- Body of a powered pipe swivel on a fire monitor; it holds the bearings and worm drive.
- Datum: swivel axis z, from the turning flange's lower face. That flange is 92 mm across and ends at z 8.
- Ball bearings, 78 mm outside: z 15–25 and 50–60. A 75 mm wheel runs between them.
- Pipe joint at z 75: six M6 on 89 mm, and a 78 mm register for a seal ring.
- Worm along y at x −45, z 39: 16 mm needle bearing at y −27 to −17; 30.5 mm bush to y 67; encoder mount M22 × 1 from y −44.
- Gearmotor face at y 67: 60 mm square, centred on x −35, four M4 on 70 mm.
- Two 8 × 8 × 33 mm sensors: x ±12.5, backs at y −46, lower ends at z 8.5. They stand over magnets in the turning flange's rim, which reach up to z 6.
- Sensor cover: inner face at y −54, three M3 at x ±12.5, z 37 and x 0, z 17.
- M6 grease nipple for the worm: seat at x −62, y 24, z 39, facing −x.
- 6 mm stop pins at radius 41, tops at z 11.5, stop at 44° and 72°.
- Loads: 6.5 kN radial, 3 kN axial, 2.3 kN worm thrust.
- Outdoors; 2,000 yearly.

Bearing seats and worm barrel belong in one piece, because the worm's centre distance depends on them; the pads for motor and sensors are cast on. A356 is gravity die cast on a sand core, parted on the plane through the swivel axis. The barrel and pads run to that plane with draft.

One 78 mm bore runs from a shoulder at z 15 to the joint face. It takes both bearings and the seal ring, so a single set-up aligns them. The drum is 88 mm outside, leaving a 5 mm wall; it widens to a 102 mm collar for the M6 threads, 12 mm deep. The worm bore steps down from the motor face, 30.5 to 22 to 16 mm, so the seats of bush and needle bearing are bored from one side.

A lug under the drum reaches down to z 8.3, just above the turning flange. Its ends are hollowed to fit a 6 mm pin. Channels 1 mm deep keep the sensors square, and two 2.5 mm drains let water out.

The part in FreeCAD (millimetres):

```python
"""Swivel housing."""

import math
import FreeCAD as App
import Part
from FreeCAD import Vector

DRAFT = 1.5
COLLAR_D, COLLAR_PCD, COLLAR_SCREWS = 102, 89, 6
CLEAR = {3: 3.4, 4: 4.5, 5: 5.5, 6: 6.6, 8: 9}  # clearance holes
BEARING_OD = 78
BEARING_Z = (15, 50)
NUT_Z = 60
WEEP_Z = 11.3
DRAIN_D, DRAIN_X, DRAIN_Z = 2.5, 10, (26.5, NUT_Z + WEEP_Z)  # in the housing, lowest where the swivel is mounted with its axis level and the gearmotor down
HOUSING_D, HOUSING_Z0, COLLAR_Z, HOUSING_Z1 = 88, 11.8, 58, 75
LIP_D, LIP_RELIEF_D, LIP_RELIEF_H, SEAT_LEAD = 67, 72, 0.5, 0.3
COLLAR_TAP = 12
CORE_D = 74
STOP_R = 41
STOP_D = 6
STOP_TURN, STOP_HALF, STOP_INNER_R, STOP_Z0, STOP_HORN = 58, 14, 38.5, 8.3, 3  # the lug, with a hollow at each end
CENTRES, WORM_Z = 45, 39
WORM_COLLAR = (46, 50)
WORM_STEP = -29
END_PLAY = 0.1
THRUST_SMALL = (8, 21, 5.75)
NEEDLE_BEARING_OD = 16
NEEDLE_SEAT_D, NEEDLE_V = NEEDLE_BEARING_OD - 0.03, -27  # R7
NEEDLE_MOUTH_V, NEEDLE_LEAD, NEEDLE_WEB_D, NEEDLE_WEB_T = -16, 0.4, 13, 1.5  # lead-in and shoulder of its seat
BUSH_SEAT_D, BUSH_FLANGE_D, BUSH_FLANGE_T = 30.5, 34, 2
GREASE_V, GREASE_R, GREASE_BOSS_D = 24, 17, 11  # the nipple on the barrel
BARREL_D, BARREL_END, BARREL_BORE_D = 28, -44, 22
CONE = ((36, 14), (45, 18), (58, 19.5))  # v and radius, where the barrel widens to the pad
PAD_V0, PAD_V1, PAD_STRIP, NUT_SEAT, WEB_V = 58, 67, 10, 21, 31
BUSH_SEAT_V = WORM_COLLAR[0] - 1
THRUST_SEAT_V = WORM_STEP - END_PLAY - THRUST_SMALL[2]
FRAME, FRAME_R, FRAME_PCD, SHAFT_OFFSET = 60, 4, 70, 10
FRAME_HOLE = FRAME_PCD / 2 * math.sqrt(0.5)
PAD_X = SHAFT_OFFSET - CENTRES
PAD_HOLES = [(PAD_X + i * FRAME_HOLE, WORM_Z + k * FRAME_HOLE) for i in (-1, 1) for k in (-1, 1)]
MOUNT_THREAD_D = 22
MOUNT_CORE_D = 21.1
MOUNT_PLUG_L = THRUST_SEAT_V - BARREL_END
MOUNT_PILOT_D, MOUNT_PILOT_H = 24, 2
SENSOR_PAD_Y, SENSOR_PAD_W, SENSOR_SINK = 47, 38, 1
SENSOR_X, SENSOR_SCREW_Z = 12.5, 37
SENSOR_W, SENSOR_Z0, SENSOR_L = 8, 8.5, 33  # 2.5 mm over the magnets
RIB_W, RIB_Z, RIB_SCREW_Z = 12, 24, 17
SENSOR_Y = SENSOR_PAD_Y - SENSOR_SINK
COVER_Y = SENSOR_Y + SENSOR_W
COVER_HOLES = [(-SENSOR_X, SENSOR_SCREW_Z), (SENSOR_X, SENSOR_SCREW_Z), (0, RIB_SCREW_Z)]
SLOPE = math.tan(math.radians(DRAFT))
X, Y, Z = Vector(1, 0, 0), Vector(0, 1, 0), Vector(0, 0, 1)


def polar(radius, angle):
    return radius * math.cos(math.radians(angle)), radius * math.sin(math.radians(angle))


def outline(points):
    """A flat face through the corners."""
    corners = [Vector(*p) for p in points]
    return Part.Face(Part.makePolygon(corners + corners[:1]))


def turned(points):
    """A turned piece, from the radius and height of its corners."""
    return outline([(r, 0, z) for r, z in points]).revolve(Vector(0, 0, 0), Z, 360)


def drilled(start, direction, d, depth):
    """The tool for a hole from the start point."""
    return Part.makeCylinder(d / 2, depth, start, direction)


def tapped(start, direction, d, pitch, depth):
    """The tools for a blind thread, and its core hole 1.5 pitches and a little further."""
    return [drilled(start, direction, d, depth),
            drilled(start, direction, round(d - pitch, 1), depth + 1.6 * pitch)]


def barrel_section(v, radius):
    """Round toward -x, and running on with draft to the parting at x = 0."""
    def at(x, z):
        return Vector(x - CENTRES, v, WORM_Z + z)
    x, z = -radius * math.sin(math.radians(DRAFT)), radius * math.cos(math.radians(DRAFT))
    wide = z + (CENTRES - x) * SLOPE
    back = Part.makePolygon([at(x, -z), at(CENTRES, -wide), at(CENTRES, wide), at(x, z)])
    arc = Part.Arc(at(x, z), at(-radius, 0), at(x, -z)).toShape()
    return Part.Wire([arc] + back.Edges)


def drafted_block(half_w, y, z):
    """A pad on the -y side, across the parting at x = 0."""
    low = z - half_w * SLOPE
    front = outline([(-half_w, -y, HOUSING_Z0), (half_w, -y, HOUSING_Z0), (half_w, -y, low), (0, -y, z), (-half_w, -y, low)])
    return front.extrude(Vector(0, y + 5 - CORE_D / 2, 0))


GREASE_SEAT = Vector(-CENTRES - GREASE_R, GREASE_V, WORM_Z)
STOP_HOLLOWS = [polar(STOP_R, STOP_TURN + side * STOP_HALF) for side in (-1, 1)]


def housing_drum():
    """The turned body, with the stop lug milled out of its lower face."""
    r = 1.5  # fillet under the collar
    rise = math.atan2(1.5, (COLLAR_D - HOUSING_D) / 2)
    cx = HOUSING_D / 2 + r
    cz = COLLAR_Z - 1.5 + r * math.tan(rise) - r / math.cos(rise)

    def on_fillet(angle):
        return Vector(cx + r * math.cos(angle), 0, cz + r * math.sin(angle))

    low, high = on_fillet(math.pi), on_fillet(math.pi / 2 + rise)
    arc = Part.Arc(low, on_fillet(0.75 * math.pi + rise / 2), high).toShape()
    sides = Part.makePolygon([high, Vector(COLLAR_D / 2, 0, COLLAR_Z), Vector(COLLAR_D / 2, 0, HOUSING_Z1), Vector(0, 0, HOUSING_Z1),
                              Vector(0, 0, STOP_Z0), Vector(HOUSING_D / 2, 0, STOP_Z0), low])
    profile = Part.Face(Part.Wire(sides.Edges + [arc]))
    # the seam of the turned faces lies inside the sensor pad
    drum = profile.rotated(Vector(0, 0, 0), Z, -80).revolve(Vector(0, 0, 0), Z, 360)
    # Stop lug
    half = STOP_HALF - STOP_HORN
    base, height = Vector(0, 0, STOP_Z0), HOUSING_Z0 - STOP_Z0
    lug = Part.makeCylinder(COLLAR_D, height, base, Z, 2 * half).rotated(Vector(0, 0, 0), Z, STOP_TURN - half)
    lug = lug.cut(Part.makeCylinder(STOP_INNER_R, height, base))
    for x, y in STOP_HOLLOWS:
        lug = lug.cut(Part.makeCylinder(STOP_D / 2, height, Vector(x, y, STOP_Z0)))
    return drum.cut(Part.makeCylinder(COLLAR_D / 2, height, base).cut(lug))


def housing_casting():
    """Parted at x = 0."""
    pad_x = PAD_X - FRAME / 2
    rows = [(BARREL_END, BARREL_D / 2), *CONE, (PAD_V0 + 1, CONE[-1][1])]
    barrel = Part.makeLoft([barrel_section(v, r) for v, r in rows], True, True)

    # web between the barrel's cone and the collar
    web_h = COLLAR_Z + 1 - WORM_Z
    web = outline([(0, WEB_V - 5, WORM_Z), (0, PAD_V0, WORM_Z), (-PAD_V0, PAD_V0, WORM_Z), (-PAD_V0, WEB_V, WORM_Z)])
    web = web.extrude(Vector(0, 0, web_h))
    web = web.common(Part.makeCylinder(COLLAR_D / 2 - 0.2, web_h, Vector(0, 0, WORM_Z)))

    z = WORM_Z - FRAME
    plate = outline([(pad_x, PAD_V0 - 1, z), (0, PAD_V0 - 1 + pad_x * SLOPE, z), (0, PAD_V1, z), (pad_x, PAD_V1, z)])
    plate = plate.extrude(Vector(0, 0, 2 * FRAME))
    narrow, wide = FRAME / 2 - 0.5, FRAME / 2 - 0.5 - pad_x * math.tan(math.radians(1))
    y = PAD_V1 + 5
    square = outline([(pad_x, y, WORM_Z - narrow), (0, y, WORM_Z - wide), (0, y, WORM_Z + wide), (pad_x, y, WORM_Z + narrow)])
    square = square.extrude(Vector(0, -20, 0))
    corners = [e for e in square.Edges
               if abs(e.CenterOfMass.x - pad_x) < 0.01 and abs(e.CenterOfMass.z - WORM_Z) > 1]
    plate = plate.common(square.makeFillet(FRAME_R, corners))

    casting = housing_drum()
    for piece in (drafted_block(SENSOR_PAD_W / 2, SENSOR_PAD_Y, COLLAR_Z + 1), barrel, web, plate):
        casting = casting.fuse(piece).removeSplitter()

    def on_drum(e):
        p = e.valueAt((e.FirstParameter + e.LastParameter) / 2)
        return abs(math.hypot(p.x, p.y) - HOUSING_D / 2) < 0.01 and HOUSING_Z0 + 3 < p.z < COLLAR_Z - 3

    casting = casting.makeFillet(1.5, [e for e in casting.Edges if isinstance(e.Curve, Part.Ellipse) and on_drum(e)])
    casting = casting.fuse(drafted_block(RIB_W / 2, COVER_Y, RIB_Z))
    boss = Part.makeCone(GREASE_BOSS_D / 2, GREASE_BOSS_D / 2 + GREASE_R * SLOPE, GREASE_R, GREASE_SEAT, X)
    return casting.fuse(boss).removeSplitter()


pad, end = Vector(-CENTRES, PAD_V1, WORM_Z), Vector(-CENTRES, BARREL_END, WORM_Z)
housing = housing_casting()
cuts = [turned([(0, HOUSING_Z0), (LIP_D / 2, HOUSING_Z0), (LIP_D / 2, BEARING_Z[0] - LIP_RELIEF_H), (LIP_RELIEF_D / 2, BEARING_Z[0] - LIP_RELIEF_H),
                (LIP_RELIEF_D / 2, BEARING_Z[0]), (BEARING_OD / 2, BEARING_Z[0]), (BEARING_OD / 2, HOUSING_Z1 - SEAT_LEAD),
                (BEARING_OD / 2 + SEAT_LEAD, HOUSING_Z1), (0, HOUSING_Z1)])]
for k in range(COLLAR_SCREWS):
    cuts += tapped(Vector(*polar(COLLAR_PCD / 2, 360 * k / COLLAR_SCREWS), HOUSING_Z1), -Z, 6, 1, COLLAR_TAP)
for z in DRAIN_Z:
    cuts.append(drilled(Vector(DRAIN_X, COLLAR_D / 2, z), -Y, DRAIN_D, COLLAR_D / 4 + 3))
# Worm bore, from the pad
cuts += [
    drilled(pad, -Y, BUSH_FLANGE_D + 0.2, BUSH_FLANGE_T),
    drilled(pad, -Y, BUSH_SEAT_D, PAD_V1 - BUSH_SEAT_V),
    drilled(pad, -Y, BARREL_BORE_D, PAD_V1 - NEEDLE_MOUTH_V),
    drilled(pad, -Y, NEEDLE_SEAT_D, PAD_V1 - NEEDLE_V),
    Part.makeCone(NEEDLE_SEAT_D / 2 + NEEDLE_LEAD, NEEDLE_SEAT_D / 2, NEEDLE_LEAD * math.sqrt(3),
                  Vector(-CENTRES, NEEDLE_MOUTH_V, WORM_Z), -Y),
    drilled(pad, -Y, NEEDLE_WEB_D, PAD_V1 - BARREL_END),
]
# From the encoder's end: pilot, thread and room for the small thrust bearing
cuts += [
    drilled(end, Y, MOUNT_PILOT_D, MOUNT_PILOT_H),
    drilled(end, Y, MOUNT_THREAD_D, MOUNT_PLUG_L + 1),
    drilled(end, Y, MOUNT_CORE_D, NEEDLE_V - NEEDLE_WEB_T - BARREL_END),
    drilled(GREASE_SEAT, X, 6, GREASE_R),
]
# Pad: inner edge, seats for the nuts, screw holes
cuts.append(Part.makeBox(10, 20, 2 * FRAME, Vector(PAD_X + FRAME / 2, PAD_V0 - 4, WORM_Z - FRAME)))
for side in (-1, 1):
    z = WORM_Z + side * (NUT_SEAT + PAD_STRIP)
    cuts.append(Part.makeBox(2 * FRAME, 4, 2 * PAD_STRIP, Vector(PAD_X - FRAME, PAD_V0 - 4, z - PAD_STRIP)))
for x, z in PAD_HOLES:
    cuts.append(drilled(Vector(x, PAD_V1, z), -Y, CLEAR[4], PAD_V1 - PAD_V0))
# the sensor pad is faced up to the collar
cuts.append(Part.makeBox(2 * SENSOR_PAD_W, 10, 10, Vector(-SENSOR_PAD_W, -SENSOR_PAD_Y - 10, COLLAR_Z - 10)))
# channels that keep the sensors square
r, top = (SENSOR_W + 0.1) / 2, SENSOR_Z0 + SENSOR_L
for x in (-SENSOR_X, SENSOR_X):
    left, right = Vector(x - r, -SENSOR_Y, top), Vector(x + r, -SENSOR_Y, top)
    arc = Part.Arc(left, Vector(x, -SENSOR_Y, top + r), right).toShape()
    sides = Part.makePolygon([right, Vector(x + r, -SENSOR_Y, SENSOR_Z0), Vector(x - r, -SENSOR_Y, SENSOR_Z0), left])
    cuts.append(Part.Face(Part.Wire([arc] + sides.Edges)).extrude(Vector(0, -SENSOR_SINK, 0)))
for (x, z), y in zip(COVER_HOLES, (SENSOR_Y, SENSOR_Y, COVER_Y)):
    cuts += tapped(Vector(x, -y, z), Y, 3, 0.5, 6 if x else 8)

for tool in cuts:
    housing = housing.cut(tool)

result = housing.removeSplitter()
Part.show(result)
```
